- A glass lifter's sliding boom tube carries the base of its tilt cylinder between two side plates. This is one of them.
- Datum: boom pivot with the boom in; u forward along the boom, v up; mm.
- Tube: 152.4 high, 101.6 wide, corner radius 12, centred on v = 24, starting at u = 364.
- Cylinder pin: Ø25 at u 650, v −107. A boss 12.7 thick on the plate's inner face shares its load.
- Force: up to 59 kN on the pair, within about 6° of the boom's direction.
- Pin lock: M8 at 650/−69.
- Grease port: M16 through plate and tube at 560/24.
- Hose clip: M6 at 533/61.
- Reach encoder: its draw wire, which tells the load limiter how far the boom is out, ends on the left plate's rear edge at 475/−25, 6 mm out from the tube.
- Behind: a bearing cover reaching u = 440.
- Outdoors; 120 a year.

The pin hangs below the tube, so its force bends the plate's lug where the lug meets the tube. One plate takes 29.7 kN, 71 mm below the weld line: 2.1 kN·m. There the lug is 122 mm wide, and in 9.53 mm S355 that gives 89 MPa. Plate and boss together bear on the pin with 29,700 / (25 × 22.2) = 53 MPa.

The plate is laser-cut flat. Its lower edge runs at v = −36, just inside the flat of the tube's side, so the weld has sound metal under it. The upper edge stands about 4 mm above the tube. Toward the front the plate tapers from full height to 21 mm, so that its stiffness fades out along the tube and doesn't end at one hard line.

The pin hole is reamed in line with its partner after welding. The grease port is also tapped then, through plate and tube in one pass.

An M4 thread at 485/−25 holds the reach encoder's wire. A plain rear edge would give the wire no hold, and without the wire the load limiter can't tell how far the boom is out. The wire comes in 6 mm out from the tube and the plate's face stands 9.5 mm out, so a washer under the wire's eye keeps the wire off the plate's edge. The screw is an M4 × 8 with a button head: it stops short of the tube, and stays low under the clipped hoses. Both plates are cut alike; on the right one the same screw only closes the thread against rain.

CAD program (build123d, mm):

```python
"""Sleeve cheek."""

import math
from build123d import *

PLATE_6 = 6.35
PLATE_10 = 9.53
PLATE_13 = 12.7
SIDES = (-1, 1)  # left, right
BOOM_ANGLE = 31
TILT_ANGLE = 53
MAST_IN = 65
MAST_OUT = MAST_IN + PLATE_13
PIVOT = (1220, 1000)
TUBE_V = 24
OUTER = (152.4, 101.6, 7.94, 12)
OUTER_SIDE = OUTER[1] / 2
CHEEK_OUT = OUTER_SIDE + PLATE_10
TILT_BASE = (650, -107)
TILT_PIN = (1410, -32)
GREASE_PORT = (560, TUBE_V)
PIN_PLATE_L = 38
VALVE_SEAT = 116
SWIVEL_N = 242
SWIVEL_D = 160
SWIVEL_H = (-135, 165)


def polar(radius, angle, about=(0, 0)):
    return about[0] + radius * math.cos(math.radians(angle)), about[1] + radius * math.sin(math.radians(angle))


def spot(place, *point):
    return [round(v, 3) for v in (place * Pos(*point)).position]


SIDE_VIEW = Rot(90, 0, 0)
BOOM = Plane((PIVOT[0], 0, PIVOT[1]), x_dir=(-1, 0, 0), z_dir=(0, 1, 0)).location * Rot(0, 0, BOOM_ANGLE)
HEAD = BOOM * Pos(*TILT_PIN) * Rot(0, 0, TILT_ANGLE)
SWIVEL = HEAD * Pos(SWIVEL_N, SWIVEL_H[1], 0) * Rot(-90, 0, 0)


def beside(frame, point, w, angle, outward=1):
    """On a side plate's face at w, with x along the angle and z off the face."""
    return frame * Pos(*point, w) * Rot(0, 0, angle) * Rot(180 * (w * outward < 0), 0, 0)


def on_boom(u, v, w, angle):
    return BOOM * Pos(u, v, w) * Rot(-90, 0, angle)


def on_drum(angle, h):
    """On the swivel actuator, from its front toward the right, with z outward and x along it."""
    return Rot(0, 0, -angle) * Pos(SWIVEL_D / 2, 0, h - SWIVEL_H[1]) * Rot(0, 90, 0)


CLIP_EAR = 10
CLIPS = {  # the copy that carries it, its size, its place under the bundle
    **{f"shift {k + 1}": ("Mast cheek-1", 18, beside(SIDE_VIEW, (x, 366), MAST_OUT, 180)) for k, x in enumerate((450, 700, 870))},
    **{f"{name} {k + 1}": (f"Mast cheek-{j + 1}", 6, beside(SIDE_VIEW, point, -SIDES[j] * MAST_IN, angle + 180 * j, -1))
       for j, name in enumerate(("console", "tiller")) for k, (point, angle) in enumerate((((900, 420), 5), ((1130, 530), 40), ((1340, 780), 65)))},
    **{f"left {k + 1}": ("Mast cheek-1", 48, beside(SIDE_VIEW, point, MAST_OUT, angle)) for k, (point, angle) in enumerate((((1145, 480), 230), ((1226, 660), 250), ((1288, 850), 256)))},
    **{f"right {k + 1}": ("Mast cheek-2", 35, beside(SIDE_VIEW, point, -MAST_OUT, angle)) for k, (point, angle) in enumerate((((1100, 440), 25), ((1236, 700), 95)))},
    "receiver clip": ("Mast cheek-2", 8, beside(SIDE_VIEW, (1020, 415), -MAST_OUT, 25)),
    "boom bus": ("Mast cheek-2", 6, beside(SIDE_VIEW, (930, 360), -MAST_OUT, 0)),
    "left 4": ("Valve plate-1", 48, on_boom(212, VALVE_SEAT + PLATE_6, -32, 180)),
    "left 5": ("Root cheek-1", 48, beside(BOOM, (275, 20), -OUTER_SIDE, 260)),
    "right 3": ("Root cheek-2", 35, beside(BOOM, (175, 0), OUTER_SIDE, 240)),
    "right 4": ("Root cheek-2", 48, beside(BOOM, (285, 45), OUTER_SIDE, 90)),
    "sensor": ("Root cheek-1", 6, beside(BOOM, (215, 55), -OUTER_SIDE, 240)),
    "left 6": ("Sleeve cheek-1", 48, beside(BOOM, (500, 70), -CHEEK_OUT, 75)),
    "right 5": ("Sleeve cheek-2", 48, beside(BOOM, (500, 70), CHEEK_OUT, 255)),
    "left 7": ("Outer boom-1", 20, on_boom(730, TUBE_V + OUTER[0] / 2, -13, 0)),
    "right 6": ("Outer boom-1", 25, on_boom(690, TUBE_V + OUTER[0] / 2, 10, 180)),
    "right 7": ("Outer boom-1", 35, beside(BOOM, (1100, 36), OUTER_SIDE, -12)),
    "head 1": ("Swivel actuator case-1", 25, SWIVEL * on_drum(0, -68)),
    "head 2": ("Swivel actuator case-1", 18, SWIVEL * on_drum(62, 45) * Rot(0, 0, 25)),
}
CLIP_SCREWS = [place * Pos(0, size / 2 + CLIP_EAR, 0) for _, size, place in CLIPS.values()]


def clip_holes(piece, frame):
    """Where the clips' screws stand on a piece, in the frame in which it is drawn."""
    return [frame.inverse() * screw for (host, _, _), screw in zip(CLIPS.values(), CLIP_SCREWS) if host.startswith(piece)]


def flat(places):
    return sorted({tuple(spot(place, 0, 0)[:2]) for place in places})


def outline(*corners):
    """A polygon; a third number rounds that corner."""
    with BuildSketch() as sketch:
        Polygon(*[c[:2] for c in corners], align=None)
        for x, y, radius in (c for c in corners if len(c) == 3):
            fillet(sketch.vertices().sort_by_distance((x, y, 0))[0], radius)
    return sketch.sketch


def holes(diameter, *points):
    with Locations(*points):
        Circle(diameter / 2, mode=Mode.SUBTRACT)


with BuildPart() as cheek:
    with BuildSketch():
        add(outline((475, -36, 8), (590, -36, 20), (620, -138, 28), (682, -138, 28), (712, -36, 20), (775, -36, 6), (775, -15, 6), (600, 104, 20), (475, 104, 12)))
        holes(25, TILT_BASE)
        holes(8, polar(PIN_PLATE_L, 90, TILT_BASE))
        holes(16, GREASE_PORT)  # tapped in line with the tube
        holes(6, *flat(clip_holes("Sleeve cheek", BOOM)))
        holes(4, (485, -25))  # M4 for the eye of the reach encoder's wire
    extrude(amount=PLATE_10)

result = cheek.part
```
